Outer half of a toy robot's right shin and foot, which houses the wheel drive. Positions: (mm behind the ankle, mm above the floor). Depth: outward from the seam.

- Inner half: screw wells, 7 mm across, out to depth 13.2, with 4.8 mm sockets in their ends, for 2.3 x 8 tapping screws, at (0, 118), (-18, 78), (-59, 12), (35, 33). The first is the knee's axle.
- Thigh end: radius 18.3 about the knee in front, cut off 8 mm behind the knee to leave room for the link pin's boss; out to depth 6; swings ±15°.
- Link pin 3 x 16 at (12, 112), outer end at depth -2, link's face at -7.1; 230 N shared with the inner half.
- Drive box: face at 9.3, 5.7 mm sockets at (3, 22), (9, 49).
- Tyre: 30 mm at (24, 15), depth 9.8 to 15.8; its wheel's flange reaches 16.9 and the axle 17. The other tyre runs in the inner half.
- Toe roller 17 x 14 on a 3 x 24 pin at (-46, 8.5).
- Trims: front plate 12.4 x 18.2 at (-33.8, 60.3); calf plate 25 x 26 at (33, 67); ankle disc 33 mm, pegs at (±9, 33).
- Wire sleeve, 4.5 mm, at (5, 90).
- 100,000 a year.

Shin and foot are one moulding, so the drive, the roller and the knee are all placed by one piece. It is ABS with 1.8 mm walls, and everything inside points at the seam, which suits a two-plate mould.

Four cored posts enter the wells by 1.2 mm and take the screws. At the knee a ring, 11 mm across at depth 6.1, bears on the thigh's end.

The link runs beyond the seam, so its pin's boss reaches 6.8 mm across. Half of 230 N acts 5 mm from where a rib takes over: 115 × 5 / 21.8 = 26 MPa, the highest stress I work out here.

Two posts, 5.6 mm across, carry the drive box in its sockets. The sole lies 3 mm above the floor, with openings for the tyre and the roller; a rib ties the roller pin's boss to it. The front and calf plates sit in windows at the seam, backed by ribs. The ankle disc has a shallow round recess with two peg holes.

CAD program (build123d, mm):

```python
"""Shin outer right.

X runs back from the ankle and Y up from the floor. The half is drawn outward along +Z and mirrored at the end, so that its depth runs along -Z.
"""

import math
from functools import cache
from build123d import *

WALL = 1.8
RIB, WEB = 1.1, 1.4  # at their tips
DRAFT, RIB_DRAFT, BOSS_DRAFT = 2, 0.6, 0.9  # degrees; the halves meet in a slight ridge
PLAY = 0.1  # between pieces that lie in each other
RUN = 0.2
LINE_W, LINE_DEEP = 0.9, 0.6  # panel lines
TALL = 45  # past every skin
PILOT_D, CLEAR_D, HEAD_ROOM = 1.85, 2.5, 4.8
POST_D, WELL_D, WELL_FLOOR, SOCKET = 4.6, 7, 2, 1.2  # a post enters a socket in the well of the other half
PEG_D, PEG_L = 2.4, 3  # the trims are cemented on their pegs
THIGH_X, LEG_X = 40, 47  # seams of thigh and shin
KNEE_Z = 118
LINK_OFF = (12, -6)  # the link's pivots from hip and knee
INLAY_DEEP = 1.1
TONGUE = {1: 13, -1: 8.5}  # its sides from the thigh's seam
TONGUE_R = 18.3
LINK_T = 5.8
SHIN_ROWS = [(32, -24, 26, 23, 23), (47, -28, 29, 28.3, 28), (60, -29.5, 31.5, 30, 29.5), (78, -29.5, 32, 28.5, 29), (95, -27.5, 29, 26.3, 28),
             (106, -25, 25.5, 24, 26.5), (113, -21.5, 22.5, 21.5, 25.5), (122, -14.5, 14.5, 18, 24), (128, -8.5, 8.5, 15, 22), (130.5, -3, 3, 13.5, 21)]
SHIN_PANEL_ROWS = [(40, -30.5, -8, 18.5, 19.5), (55, -32, -8, 19.5, 20.5), (75, -32.3, -8, 18, 20.5), (92, -31, -8, 14.5, 20),
                   (104, -29.3, -8, 10.5, 18.5), (108, -26.3, -8, 9, 16.5)]
KNEE_GUARD_ROWS = [(92, -25, -8, 12, 17.5), (100, -26, -8, 17, 22), (108.5, -25, -8, 18.5, 23.5), (111.5, -21.5, -8, 16.5, 21.5)]
SHIN_LINE = [(-11, 61, 3), (17, 61, 3), (14, 97, 3), (-10, 97, 3)]  # round the panel on each side
CALF_STRIP, CALF_STRIP_HALF, CALF_STRIP_T = (77, 108), 10, 1  # raised, from the calf plate to the knee
KNEE_CAP_R, KNEE_CAP, KNEE_CAP_LEAN = 13, {1: 22.3, -1: 28.7}, 9
NOTCH_Z = 112
KNEE_SEAT = 11  # the thrust faces beside the thigh's tongue
SOLE_Z = 3  # over the floor
FOOT_ROWS = [(-73, 21, 0.8, 19, 17), (-67, 24, 0.62, 28, 26), (-56, 29, 0.6, 34.5, 31.5), (-40, 36, 0.68, 37, 33.5), (-22, 43.5, 0.8, 37.5, 33.5),
             (-5, 51, 0.8, 37, 33.3), (15, 52, 0.8, 36.5, 33), (32, 47, 0.75, 33, 30.5), (42, 38, 0.7, 24, 22.5)]
INSTEP_ROWS = [(-51, 24, 35.5, 11.5), (-48, 24, 38.5, 13), (-33, 28, 50, 15.5), (-22, 28, 50.6, 16)]  # x, bottom, top, half width
WELT_Z, WELT_LOW, WELT_FOOT, WELT = 16, 9, SOLE_Z + 2, 0.6  # the raised band round the sole
TOE_MARK = (-64, -56, 4.2)  # the arrow on the toe: base, tip, half width
ANKLE_Z, ANKLE_R, ANKLE_LEAN, ANKLE_OUT = 33, 19, 7, {1: 40, -1: 36.3}
ANKLE_DISC_D, ANKLE_PEGS = 33, [(-9, ANKLE_Z), (9, ANKLE_Z)]
SHIN_PLATE, SHIN_PLATE_AT, SHIN_PLATE_DEEP = [(0, -9.1), (6.2, -9), (6.2, 6.3), (3.7, 9), (0, 9.1)], (-33.8, 60.3), 5
CALF_PLATE, CALF_PLATE_AT, CALF_PLATE_DEEP = [(0, -13.1), (9, -13), (12.5, 5), (8, 13), (0, 13.1)], (33, 67), 6.8
SHIN_SCREWS, SHIN_JOINT = [(0, KNEE_Z), (-18, 78), (-59, 12), (35, 33)], 12  # the heel's screw stands clear of the tyres
TYRE_D = 30
TYRE_W = 6
WHEEL_Z = 9.7
AXLE_AT, WHEEL_WAY = (24, TYRE_D / 2), 25  # so far back that it stands on a 9 degree slope; the opening in the sole
ROLLER_Y, ROLLER_D, ROLLER_W = -46, 17, 14
PIN_D, PIN_L, ROLLER_PIN_L = 3, 16, 24
BOX_HALF = 9.3
FOOT_BOX_SEATS, SEAT_D = [(-21, 7), (-15, 34)], 5.6
SLEEVE_SEAT = 3.7
SHIN_SLEEVE_AT = (5, 90)


def tan(angle):
    return math.tan(math.radians(angle))


def mirrored(half):
    """An outline from its right half."""
    return [*half, *((-p[0], *p[1:]) for p in reversed(half) if p[0])]


def outward(a, b):
    """The normal on the right of the edge from a to b."""
    length = math.dist(a[:2], b[:2])
    return (b[1] - a[1]) / length, (a[0] - b[0]) / length


def mitre(point, m, n, by_m, by_n):
    """A corner between edges with the normals m and n, once these have moved out by so much."""
    cross = m[0] * n[1] - m[1] * n[0]
    if abs(cross) < 1e-6:
        return point[0] + m[0] * by_m, point[1] + m[1] * by_m
    return point[0] + (by_m * n[1] - by_n * m[1]) / cross, point[1] + (by_n * m[0] - by_m * n[0]) / cross


def outline(corners, grow=0.0, z=0.0):
    """A closed wire through corners (x, y) or (x, y, radius), grown all round."""
    if sum(a[0] * b[1] - a[1] * b[0] for a, b in zip(corners, [*corners[1:], corners[0]])) < 0:
        corners = corners[::-1]
    marks = []
    for k, corner in enumerate(corners):
        m, n = outward(corners[k - 1], corner), outward(corner, corners[(k + 1) % len(corners)])
        turn = math.copysign(1, m[0] * n[1] - m[1] * n[0])
        r = turn * max(corner[2] + turn * grow, 0.2) if len(corner) > 2 else 0
        centre = Vector(*mitre(corner, m, n, grow - r, grow - r), z)
        marks.append([centre + way.normalized() * r for way in (Vector(m), Vector(m) + Vector(n), Vector(n))])
    edges = []
    for mark, following in zip(marks, [*marks[1:], marks[0]]):
        if mark[0] != mark[2]:
            edges.append(Edge.make_three_point_arc(*mark))
        edges.append(Edge.make_line(mark[2], following[0]))
    return Wire(edges)


def pad(corners, z0=-3.0, z1=TALL, grow=0.0, taper=1.0, true_at=0.0, on=Plane.XY):
    """An outline drawn along Z. It has its size at true_at and narrows by taper, or widens if that is negative."""
    return Solid.make_loft([on * outline(corners, grow - (z - true_at) * tan(taper), z) for z in (z0, z1)], ruled=True)


def oblong(x0, x1, y0, y1, *radius):
    return [(x0, y0, *radius), (x1, y0, *radius), (x1, y1, *radius), (x0, y1, *radius)]


def turned(profile, at=(0, 0, 0), axis=(0, 0, 1)):
    """A solid of revolution from its (radius, height) corners."""
    seam = Vector(0, 0, -1) if abs(Vector(axis).normalized().Z) < 0.9 else Vector(0.6, -0.8, 0)
    place = Plane(at, z_dir=axis, x_dir=seam - Vector(axis).normalized() * seam.dot(Vector(axis).normalized()))
    return Solid.revolve(Face(Wire.make_polygon([place.from_local_coords((r, 0, h)) for r, h in profile])), 360, Axis(at, axis))


def rod(d, h0, h1, at=(0, 0, 0), axis=(0, 0, 1), taper=0.0):
    """A round bar, d across at h0, that swells by taper toward h1."""
    return turned([(0, h0), (d / 2, h0), (d / 2 + abs(h1 - h0) * tan(taper), h1), (0, h1)], at, axis)


def resampled(rows):
    """Rows at even steps, on curves that pass through the given ones and never overshoot them."""
    steps = [math.hypot(b[0] - a[0], max(abs(v - u) for u, v in zip(a[1:4], b[1:4]))) for a, b in zip(rows, rows[1:])]
    rates = [[(v - u) / h for u, v in zip(a, b)] for a, b, h in zip(rows, rows[1:], steps)]
    slopes = [rates[0], *([2 * p * q / (p + q) if p * q > 0 else 0 for p, q in zip(a, b)] for a, b in zip(rates, rates[1:])), rates[-1]]
    out, count = [], 2 * len(rows) - 2
    for i in range(count):
        s, k = i * sum(steps) / (count - 1), 0
        while k < len(steps) - 1 and s > steps[k]:
            s, k = s - steps[k], k + 1
        t, h = s / steps[k], steps[k]
        out.append([(1 + 2 * t) * (1 - t) ** 2 * a + t * (1 - t) ** 2 * h * p + t * t * (3 - 2 * t) * b + t * t * (t - 1) * h * q
                    for a, b, p, q in zip(rows[k], rows[k + 1], slopes[k], slopes[k + 1])])
    return out


def arch(low, high, depth, full):
    """The frame of a half section. full: how far its crown and its flank run straight, at the low and at the high side."""
    mid, half = (low + high) / 2, (high - low) / 2
    crown0, flank0, crown1, flank1 = (full * 2)[:4]
    return [(high, 0), (high - flank1 * depth * tan(DRAFT), flank1 * depth), (mid + crown1 * half, depth),
            (mid - crown0 * half, depth), (low + flank0 * depth * tan(DRAFT), flank0 * depth), (low, 0)]


def body(rows, wall=0.0, full=(0.42, 0.42), crisp=0.0, along="Y"):
    """Half of a link, lofted through rows (place, low side, high side, depth) and set in by wall. crisp sharpens its corners into facets."""
    rows = resampled(rows)
    frames = [arch(*row[1:4], row[4:] or full) for row in rows]
    wires = []
    for k, (row, frame) in enumerate(zip(rows, frames)):
        before, after = max(k - 1, 0), min(k + 1, len(rows) - 1)
        end = 1 - 2 * (row[0] - rows[0][0]) / (rows[-1][0] - rows[0][0])
        normals, moves = [outward(a, b) for a, b in zip(frame, frame[1:])], []
        for j, n in enumerate(normals):
            slope = sum((frames[after][i][c] - frames[before][i][c]) * n[c] for i in (j, j + 1) for c in (0, 1)) / 2 / (rows[after][0] - rows[before][0])
            moves.append(wall * (slope * end - math.hypot(1, slope)))
        normals, moves = [(0, -1), *normals, (0, -1)], [2, *moves, 2]
        corners = [Vector(mitre(p, *normals[j:j + 2], *moves[j:j + 2])) for j, p in enumerate(frame)]
        poles = [corners[0]]
        for a, b, c in zip(corners, corners[1:], corners[2:]):
            poles += [b + (a - b) * crisp, b, b + (c - b) * crisp] if crisp else [b]
        places = [(p.X, row[0] + end * (wall + p.Y * tan(DRAFT / 2)), p.Y) for p in [*poles, corners[-1]]]
        places = [(u, v, d) if along == "Y" else (v, u, d) for u, v, d in places]
        spans = len(places) - 2
        wires.append(Wire([Edge.make_bspline(places, [0, 0, *range(spans + 1), spans, spans], 2), Edge.make_line(places[-1], places[0])]))
    return above(Solid.make_loft(wires, ruled=len(wires) == 2), -1 if wall > 0 else 0)


def above(shape, z=0.0):
    return shape.split(Plane.XY.offset(z), Keep.TOP)


def sided(rows, side):
    """Rows of a leg, for its outer (1) or inner (-1) half."""
    return [(*row[:-2], row[-2] if side > 0 else row[-1]) for row in rows]


def flipped(shape, plane=Plane.XY):
    return shape.mirror(plane)


def rib(x0, x1, y0, y1, tip=-2.0):
    return pad(oblong(x0, x1, y0, y1), tip, taper=-RIB_DRAFT, true_at=max(tip, 0))


def post(at, tip, d=POST_D, core=PILOT_D):
    """A boss from the wall down to tip, cored to the wall, with a lead-in."""
    return turned([(core / 2 + 0.3, tip), (d / 2 - 0.2, tip), (d / 2, tip + 0.3), (d / 2 + (TALL - tip) * tan(BOSS_DRAFT), TALL),
                   (core / 2 - (TALL - tip) * tan(RIB_DRAFT), TALL), (core / 2, tip + 0.4)], (*at, 0))


def pin_boss(at, tip, deep):
    """A boss with a blind seat for the end of a steel pin."""
    r = PIN_D / 2 + 0.03
    return turned([(r + 0.3, tip), (r + 1.4, tip), (r + 1.4 + (TALL - tip) * tan(BOSS_DRAFT), TALL),
                   (0.75, TALL), (1.15, tip + deep), (r, tip + deep), (r, tip + 0.3)], (*at, 0))


def peg_boss(at, floor):
    return rod(POST_D, floor - PEG_L + 0.1, TALL, (*at, 0), taper=BOSS_DRAFT)


def peg_hole(at, floor):
    return rod(PEG_D + 2 * PLAY, floor - PEG_L - 1, TALL, (*at, 0))


def half_shell(skin, room, side, screws, joint, inside=(), added=(), cut=()):
    """One half of a housing. The half on +Z has the posts, and the other one the wells from which they are screwed."""
    with BuildPart() as shell:
        add(skin)
        if side > 0:
            add(room.cut(*inside, *(post(at, joint) for at in screws)), mode=Mode.SUBTRACT)
        else:
            tip, floor, seat = -joint - SOCKET, -joint + WELL_FLOOR, POST_D / 2 + PLAY
            add(room.cut(*inside, *(rod(WELL_D + 0.1, tip, TALL, (*at, 0), taper=BOSS_DRAFT) for at in screws)), mode=Mode.SUBTRACT)
            added = [*added, *(rod(WELL_D, tip, 0.5, (*at, 0), taper=BOSS_DRAFT) for at in screws)]
            bore = [(0, tip - 1), (seat + 0.2, tip - 1), (seat, -joint), (CLEAR_D / 2, -joint), (CLEAR_D / 2, floor), (HEAD_ROOM / 2, floor),
                    (HEAD_ROOM / 2 + (TALL - floor) * tan(BOSS_DRAFT), TALL), (0, TALL)]
            cut = [*cut, *(turned(bore, (*at, 0)) for at in screws)]
        if added:
            add(list(added))
        if cut:
            add(list(cut), mode=Mode.SUBTRACT)
    return shell.part if side > 0 else flipped(shell.part)


def tabs(corners, back, grow=0.0):
    """The two tabs by which a plate is trapped behind the walls of both halves."""
    low, high = (pick(x for x, y in corners) for pick in (min, max))
    return pad(oblong(low - 1.2, high + 1.2, -5, 5), -back - grow, 1.2 - back + grow, grow, taper=0)


def plate_seat(corners, back, at, way, side):
    """In one half of a leg: the ribs that back a trapped plate, and its window. way: -1 in front, 1 behind."""
    place = plate_place(at, way)
    edge = max(-way * side * x for x, y in corners)
    x0, x1 = sorted((at[0] - way * (back + 1.6), at[0] + way * 3))
    ribs = [rib(x0, x1, at[1] + y - RIB / 2, at[1] + y + RIB / 2, edge - 1.5) for y in (-3, 3)]
    window = [place * pad(corners, -back - PLAY, 6, PLAY + back * tan(1), taper=0), place * tabs(corners, back, PLAY)]
    return ribs, [w if side > 0 else flipped(w) for w in window]


def plate_place(at, way):
    return Pos(*at) * Rot(Y=90 * way)


X_AXIS, Y_AXIS = (1, 0, 0), (0, 1, 0)
LINK_FOOT = (LINK_OFF[0], KNEE_Z + LINK_OFF[1])
LINK_X = THIGH_X - PLAY - LINK_T  # the link's inner face


def seam_z(wall):
    return -1 if wall > 0 else 0


def leaning(at, depth, lean):
    return Plane((*at, depth), x_dir=X_AXIS, z_dir=(0, tan(lean), 1))


def ankle_face(side):
    return leaning((0, ANKLE_Z), ANKLE_OUT[side], ANKLE_LEAN)


def ankle_pegs():
    return [(at, ANKLE_OUT[1] - INLAY_DEEP + 0.4) for at in ANKLE_PEGS]


@cache
def foot(side, wall):
    rows = [(y, SOLE_Z, top, d, 1 - 2 * (2 + d * tan(DRAFT)) / (top - SOLE_Z), 1 - 2 / d, -0.25, flat) for y, top, flat, d in sided(FOOT_ROWS, side)]
    return body(rows, wall, crisp=0.22, along="X")


def ankle_boss(side, wall):
    r, face = ANKLE_R - wall, ankle_face(side)
    return turned([(0, -24), (r + 7, -24), (r + 1.5, -wall - 1.5), (r, -wall), (0, -wall)], face.origin, face.z_dir)


def knee_cap(side, wall):
    r, face = KNEE_CAP_R - wall, leaning((0, KNEE_Z), KNEE_CAP[side] - wall, KNEE_CAP_LEAN)
    dome = turned([(0, -50), (r + 12, -50), (r + 12, -14), (r - 2, -1.7), (4, 0), (0, 0)], face.origin, face.z_dir)
    return rod(2 * r + 1, seam_z(wall), TALL, (0, KNEE_Z, 0), taper=-1.2) & dome


@cache
def shin_body(side, wall):
    return body(sided(SHIN_ROWS, side), wall, (0.52, 0.56))


@cache
def shin_form(side, wall):
    with BuildPart() as form:
        add([shin_body(side, wall), body(sided(SHIN_PANEL_ROWS, side), wall, (0.5, 0.8), 0.25)])
        add(body(sided(KNEE_GUARD_ROWS, side), wall, (0.45, 0.84), 0.15))
        add([foot(side, wall), body(INSTEP_ROWS, wall, (0.7, 0.82), 0.3, "X")])
        add([ankle_boss(side, wall), knee_cap(side, wall)])
        if not wall:
            welt = pad(oblong(-90, 60, WELT_FOOT, WELT_Z), taper=RIB_DRAFT)
            if side > 0:
                welt -= pad(oblong(-99, 69, WELT_LOW, 2 * WELT_Z), 5.5, TALL + 1, taper=-RIB_DRAFT)
            add([foot(side, -WELT) & welt, shin_body(side, -CALF_STRIP_T) & pad(oblong(15, 45, *CALF_STRIP), z1=CALF_STRIP_HALF)])
            base, tip, half = TOE_MARK
            add(foot(side, -WELT) & pad(mirrored([(0, -0.2), (half, 0), (0, tip - base)]), 20, 35, taper=0,
                                        on=Plane((base, 0, 0), x_dir=(0, 0, 1), z_dir=Y_AXIS)))
    return form.part


@cache
def shin_half(side):
    inside, cut = plate_seat(mirrored(SHIN_PLATE), SHIN_PLATE_DEEP, SHIN_PLATE_AT, -1, side)
    ribs, window = plate_seat(mirrored(CALF_PLATE), CALF_PLATE_DEEP, CALF_PLATE_AT, 1, side)
    link_face = side * (LINK_X + LINK_T / 2 + side * (LINK_T / 2 + 0.3) - LEG_X)
    inside += [*ribs, *(post((AXLE_AT[0] + x, AXLE_AT[1] + y), BOX_HALF + 0.05, SEAT_D, 2.8) for x, y in FOOT_BOX_SEATS)]
    inside.append(pin_boss((ROLLER_Y, ROLLER_D / 2), ROLLER_W / 2 + 0.3, (ROLLER_PIN_L - ROLLER_W) / 2))
    inside.append(rib(ROLLER_Y - RIB / 2, ROLLER_Y + RIB / 2, 0, ROLLER_D / 2 - 2.2, ROLLER_W / 2 + 0.6))  # it ties that boss to the sole
    x, y = SHIN_SLEEVE_AT
    inside.append(rib(-40, 40, y, y + RIB, 19) + rib(x - 5, x + 5, y, y + RIB))
    cut.append(rod(SLEEVE_SEAT, y - 1, y + 2, (x, 0, 0), Y_AXIS))
    link_boss = pin_boss(LINK_FOOT, link_face, (PIN_L - LINK_T) / 2)
    inside += [link_boss, rib(LINK_FOOT[0] - WEB / 2, LINK_FOOT[0] + WEB / 2, LINK_FOOT[1] - 14, LINK_FOOT[1] - 2.2, max(link_face, 0) + 0.8)]
    added = [link_boss.split(Plane.XY.offset(0.5), Keep.BOTTOM)] if link_face < 0 else []
    tongue = side * (THIGH_X - LEG_X) + TONGUE[side]
    cheek, r = tongue + 0.4, KNEE_SEAT / 2
    inside.append(turned([(r - 1.4, tongue + RUN / 2), (r, tongue + RUN / 2), (r + 0.6, TALL), (r - 2, TALL)], (0, KNEE_Z, 0)) if side > 0
                  else Solid.make_cone(r, r + 0.4, 20, Plane((0, KNEE_Z, tongue + RUN / 2))))  # the tongue bears on it
    notch = pad(oblong(-30, 30, NOTCH_Z, 140), z1=cheek) + rod(2 * TONGUE_R + 0.4, cheek, -3, (0, KNEE_Z, 0), taper=1)
    cut += [*window, pad(oblong(AXLE_AT[0] - WHEEL_WAY / 2, AXLE_AT[0] + WHEEL_WAY / 2, -5, SOLE_Z + 3), z1=WHEEL_Z + TYRE_W + 2.2),
            pad(oblong(ROLLER_Y - ROLLER_D / 2 - 0.6, ROLLER_Y + ROLLER_D / 2 + 0.6, -5, SOLE_Z + 3), z1=ROLLER_W / 2 + 0.3)]
    line = pad(SHIN_LINE, 15, grow=LINE_W / 2, taper=-1, true_at=28) - pad(SHIN_LINE, 14, TALL + 1, -LINE_W / 2, true_at=28)
    cut.append(line - shin_body(side, LINE_DEEP))
    face = ankle_face(side)
    cut.append(rod(ANKLE_DISC_D + 2 * PLAY, 0.4 - INLAY_DEEP, 2, face.origin, face.z_dir, ANKLE_LEAN + 3))
    if side > 0:
        inside += [peg_boss(*p) for p in ankle_pegs()]
        cut += [peg_hole(*p) for p in ankle_pegs()]
    else:
        cut[-1] -= face * Rot(Z=45) * pad(oblong(-20, 20, -1.2, 1.2), -2, -0.1, taper=ANKLE_LEAN + 3)
    return half_shell(shin_form(side, 0), shin_form(side, WALL) + notch, side, SHIN_SCREWS, SHIN_JOINT, inside, added, cut)


result = mirror(shin_half(1), Plane.XY)
```
